In a 660 V resistor bank, metal and ceramic rings are stacked on a steel tie rod. This part keeps the metal rings from touching the rod.

- The rod is M10, 10 mm over its thread.
- The tightest ring has a bore of 15.8 mm, and all of them must slide over this part during assembly.
- The stack lies between two steel washers, 440.9 mm apart, that touch the rod. It holds up to 232 mm of fired ceramic, which may come out 1% short. This part must never carry the stack's clamp force.
- The last metal ring ends 20 mm from either washer; cover the rod for at least 10 mm beyond it.
- Some rings belong to bars that run at over 300 °C.
- 4,000 are needed a year.

Heat rules out ordinary plastic tube, and a ceramic tube this long and thin would be easy to crack. I take silicone-bonded mica paper, rolled on a mandrel and cured, which gives a plain tube with an even wall.

The bore is 10.5 mm, so it slides over the thread. The wall is 2 mm, which makes the outside 14.5 mm and leaves 1.3 mm of play on the diameter in the tightest ring.

Length is the real decision. If all the ceramic fires 1% short, the stack loses up to 2.3 mm, and a full-length sleeve would then take the clamp force. At 435.9 mm it has 5 mm of float, so it stays free. Standing on the lower washer, it still reaches 15 mm past the last metal ring at the top.

The model, in OpenSCAD:

```openscad
// Rod sleeve.

$fn = 96;

THICK = 1.9;
PLATE = 3.04;  // thickness of a terminal plate, one of the metal rings in the stack
ELEMENTS = 5;
FIRST_LEVEL = 79;
STACK_PITCH = 94;
BUSH_H = 20;
SLEEVE_BORE = 10.5;
SLEEVE_D = 14.5;
SLEEVE_PLAY = 5;  // stays clear of the end washers if all bushings fire 1% short
LEVELS = [for (k = [0 : ELEMENTS - 1]) FIRST_LEVEL + k * STACK_PITCH];  // undersides of the terminal plates
BAR_H = PLATE + BUSH_H + THICK;
STACK_FOOT = LEVELS[0] - BUSH_H;
STACK_HEAD = LEVELS[ELEMENTS - 1] + BAR_H + BUSH_H;
SLEEVE_L = STACK_HEAD - STACK_FOOT - SLEEVE_PLAY;
bore = SLEEVE_BORE;
outside = SLEEVE_D;
height = SLEEVE_L;
eps = 0.01;

difference() {
    cylinder(d = outside, h = height);
    translate([0, 0, -eps])
        cylinder(d = bore, h = height + 2 * eps);
}
```
